In the floor of a robot's sensor slot, two opposite corners are cut away so that a lidar can be changed from below. Each needs a removable closure against dust and fingers. All positions are from the robot's centre, for one corner.

- The floor is 2 mm sheet. Its opening starts at x 172 and y 247, with a 38 mm inner radius, and runs to the floor's outer corner at (248, 323), also rounded to 38 mm.
- M4 threads in the floor, open downward, at (150, 272) and (197, 225).
- The floor's folded edges hang at x 250.75 and y 325.75, with a 2 mm inside radius at the bend. They end at y 240 and x 160, short of the opening.
- Round the corner stands the robot's cover, its inner face at x 253 and y 328, with a 43 mm inner radius.
- The floor's central window must stay free. Its rounded corner comes to about (157, 246).
- The closure is fitted from below and carries no load.
- 400 a year.

With no load to carry, a flat plate under the floor is enough: 2 mm 5052, laser-cut and powder coated.

Its outline is a 108 mm square, with a wider rim at the outer corner, and laps 32 mm past both straight edges of the opening. Beside the folded edges, the outer sides stop at x 248 and y 323. That is 0.75 mm short of where the floor's bends begin to curve, so the plate lies flat.

A full square would cover part of the central window. I cut its inner corner off at 45°, which leaves 3 mm to the window's edge and still laps 24 mm past the rounded corner of the opening.

Two 4.5 mm holes sit near that slanted edge. The screws go in from below, so the lidar above is not disturbed. The outermost corner has a 42.5 mm radius, to follow the cover. The same plate, turned half round, closes the opposite corner.

A plain square would keep fingers out but not dust: past the ends of the folded edges, a 5 mm gap would stay open between its rim and the cover. So beyond y 242 and x 162 the outline goes out to x 252.5 and y 327.5, which leaves 0.5 mm to the cover. At the end of each folded edge a 2 mm gap stays, so that the plate passes it on the way up.

CAD program (FreeCAD, mm):

```python
"""Corner plate. Shuts the floor's notch under a lidar, from below."""

import math

import FreeCAD as App
import Part
from FreeCAD import Vector

CLEAR = {3: 3.4, 4: 4.5, 5: 5.5, 6: 6.6, 8: 9}
BODY_W, BODY_L, BODY_R = 510, 660, 45
SKIN = 2  # sheet thickness of the robot's covers and of this plate
INNER_X, INNER_Y = BODY_W / 2 - SKIN, BODY_L / 2 - SKIN
CORNER_SCREWS = [(150, 272), (197, 225)]


def outline(corners, radii):
    """A closed outline; radii: one for each corner."""
    points = [Vector(x, y, 0) for x, y in corners]
    arcs = []
    for i, (corner, radius) in enumerate(zip(points, radii)):
        before = (points[i - 1] - corner).normalize()
        after = (points[(i + 1) % len(points)] - corner).normalize()
        half = before.getAngle(after) / 2
        reach = radius / math.tan(half)
        middle = (before + after).normalize() * (radius / math.sin(half) - radius)
        arcs.append((corner + before * reach, corner + middle, corner + after * reach))
    edges = []
    for i, (start, middle, end) in enumerate(arcs):
        edges.append(Part.LineSegment(arcs[i - 1][2], start).toShape())
        edges.append(Part.Arc(start, middle, end).toShape())
    return Part.Face(Part.Wire(edges))


def drill(shape, d, points):
    holes = [Part.makeCylinder(d / 2, SKIN + 2, Vector(x, y, -1)) for x, y in points]
    return shape.cut(holes)


FLOOR_X, FLOOR_Y = INNER_X - 2 * SKIN - 1, INNER_Y - 2 * SKIN - 1
COVER_GAP = 0.5
RIM_X, RIM_Y, RIM_R = INNER_X - COVER_GAP, INNER_Y - COVER_GAP, BODY_R - SKIN - COVER_GAP  # close inside the cover, against dust
RIM_FROM_X, RIM_FROM_Y = 162, 242  # 2 mm past the ends of the floor's folded edges

(left, high), (right, low), lap = *CORNER_SCREWS, 10
corners = [(RIM_X, RIM_Y), (RIM_FROM_X, RIM_Y), (RIM_FROM_X, FLOOR_Y), (left - lap, FLOOR_Y), (left - lap, high - lap / 2)]
corners += [(right - lap / 2, low - lap), (FLOOR_X, low - lap), (FLOOR_X, RIM_FROM_Y), (RIM_X, RIM_FROM_Y)]
plate = outline(corners, [RIM_R, 1, 1, 3, 6, 6, 3, 1, 1]).extrude(Vector(0, 0, SKIN))
plate = drill(plate, CLEAR[4], CORNER_SCREWS)

result = plate
Part.show(result)
```
